Long upper side member of the welded frame under a 4 m hot table. One stands in front and one behind, both alike, so 40 are needed a year. Measure x from mid-length, heights from the posts' tops and depth from the frame's outer face.
- The frame is 4000 long. Posts of 100 x 50 stand under the member, in front at x = ±1060 and ±1950, behind at 0, ±975 and ±1950.
- The bed's side member lies against its back at depth 50, from height 25 to 125. Sheet pans cover both at 125.
- Worst load, in front: 4 kN down at each of x = ±128 and ±652, taken by this member alone.
- An indium trough hangs on the outer face by M6 screws at x = ±70, ±670, ±1270 and ±1870, height 80. They go in from outside; nobody can reach behind.
- Both ends take hoisting points for the bare frame.

The front opening decides the section. Between the posts the rail spans 2020 clear, and the four loads bend it with 8 x 1.01 - 4 x 0.652 - 4 x 0.128 = 4.96 kN m. A 100 x 50 tube with a 6 wall, stood on edge, has about 36,000 mm³ left at a screw hole, which gives 138 MPa against the 235 of S235.

The 6 wall also carries the trough's threads. No nut can be held behind the rail, so the eight M6 holes are tapped straight into the outer wall, where they get six turns. A 4 wall would give four.

The depth of 50 fills the space between the frame's face and the bed, so the two members can be welded along their length. The rail is sawn from stock tube, drilled and tapped on one side only, and painted after welding. The same piece, turned round, serves at the rear. Its ends stay open for the hoisting points.

CAD program (CadQuery, mm):

```python
"""Top rail. z = 0 is at the posts' tops; y = 0 is at mid-depth, with the frame's outer face at y = -25."""

import cadquery as cq

LENGTH = 4000
TUBE_H, TUBE_W = 100, 50
TAPPED_WALL, TUBE_ROUNDING = 6, 1.5  # the wall takes the trough's threads; the corners' radius in walls
HEAD_Z = 600
FRAME_THREAD = 6
TROUGH_Z = 618
TROUGH_SCREW_X, TROUGH_SCREW_H = (70, 670, 1270, 1870), 62
SIDES = (-1, 1)


def tube(length, height, wall, width=TUBE_W):
    """Hollow section along X, standing on z = 0."""
    outer = (
        cq.Workplane("XY", origin=(0, 0, height / 2))
        .box(length, width, height)
        .edges("|X")
        .fillet(TUBE_ROUNDING * wall)
    )
    inner = (
        cq.Workplane("XY", origin=(0, 0, height / 2))
        .box(length, width - 2 * wall, height - 2 * wall)
        .edges("|X")
        .fillet((TUBE_ROUNDING - 1) * wall)
    )
    return outer.cut(inner)


TROUGH_FIXINGS = [(s * x, TROUGH_Z + TROUGH_SCREW_H - HEAD_Z) for s in SIDES for x in TROUGH_SCREW_X]

holes = cq.Workplane("XZ").pushPoints(TROUGH_FIXINGS).circle(FRAME_THREAD / 2).extrude(TUBE_W)

result = tube(LENGTH, TUBE_H, TAPPED_WALL).cut(holes)
```
